One rivet should serve all three pivots of a folding lid stay on a parts washer: both ends, which must turn freely, and the knee, which must hold by friction.

- **End pivots:** a 2 mm arm with a 5.3 mm hole turns next to a 1 mm washer. The rivet is fixed in a 2 mm bracket with a 3.6 mm hole.
- **Knee:** a 2 mm link with a 5.3 mm hole turns against two disc springs, bore 5.2 mm. Each spring is 0.75 mm high when free and gives the wanted 270 N when squeezed by 0.15 mm. The rivet is fixed in a second 2 mm link, also with a 3.6 mm hole.
- **Loads:** 270 N along the knee's rivet, all the time; about 5 N across each from the lid.
- **Room:** 5.5 mm behind the fixed plate.

The stay works indoors above water-based cleaner and is folded several times a day. Three go into each washer, so 60,000 a year.

Free ends and a tight knee seem to ask for two rivets, but one shoulder length does both. At the knee, 2 mm of link and two springs squeezed to 0.6 mm need 3.2 mm. At the ends, arm and washer take 3.0 mm, so the same shoulder leaves 0.2 mm of play.

The shoulder is 5 mm across and the tail 3.5 mm. The step between them stops on the fixed plate, so the setting tool can't squeeze the joint. The tail passes the 2 mm plate and is spun into a head 5.5 mm across and 1.2 mm high.

At the knee the tail carries 270 N over 9.6 mm², or 28 N/mm², which soft steel bears easily. The 8.5 mm head overlaps the 5.3 mm hole by 1.6 mm all round.

Cold heading forms head, shoulder and tail from C10C wire without cutting, which suits 60,000 a year, and this steel is soft enough to spin over. Zinc plating protects it from splashes.

CAD program (CadQuery, mm):

```python
"""Pivot rivet. Shoulder rivet as set, or, if tail is given, with a plain tail that stands out that far behind the fixed plate. The shoulder keeps the end pivots free, and sets the squeeze of the knee's springs."""

import cadquery as cq

STRIP_T = 2
PIVOT_D = 5
PIVOT_HEAD_D = 8.5
PIVOT_HEAD_H = 1.5
PIVOT_HEAD_R = 0.7
TAIL_D = 3.5
TAIL_HEAD_D = 5.5
TAIL_HEAD_H = 1.2
DISC_FREE = 0.75
DISC_SQUEEZE = 0.15
SHOULDER = STRIP_T + 2 * (DISC_FREE - DISC_SQUEEZE)

tail = None

rivet = (
    cq.Workplane("XY")
    .circle(PIVOT_HEAD_D / 2)
    .extrude(PIVOT_HEAD_H)
    .faces(">Z")
    .edges()
    .fillet(PIVOT_HEAD_R)
    .faces("<Z")
    .workplane()
    .circle(PIVOT_D / 2)
    .extrude(SHOULDER)
    .faces("<Z")
    .workplane()
    .circle(TAIL_D / 2)
    .extrude(STRIP_T + (tail or 0))
)
if not tail:
    rivet = (
        rivet.faces("<Z")
        .workplane()
        .circle(TAIL_HEAD_D / 2)
        .extrude(TAIL_HEAD_H)
        .faces("<Z")
        .edges()
        .fillet(0.6)
    )

result = rivet
```
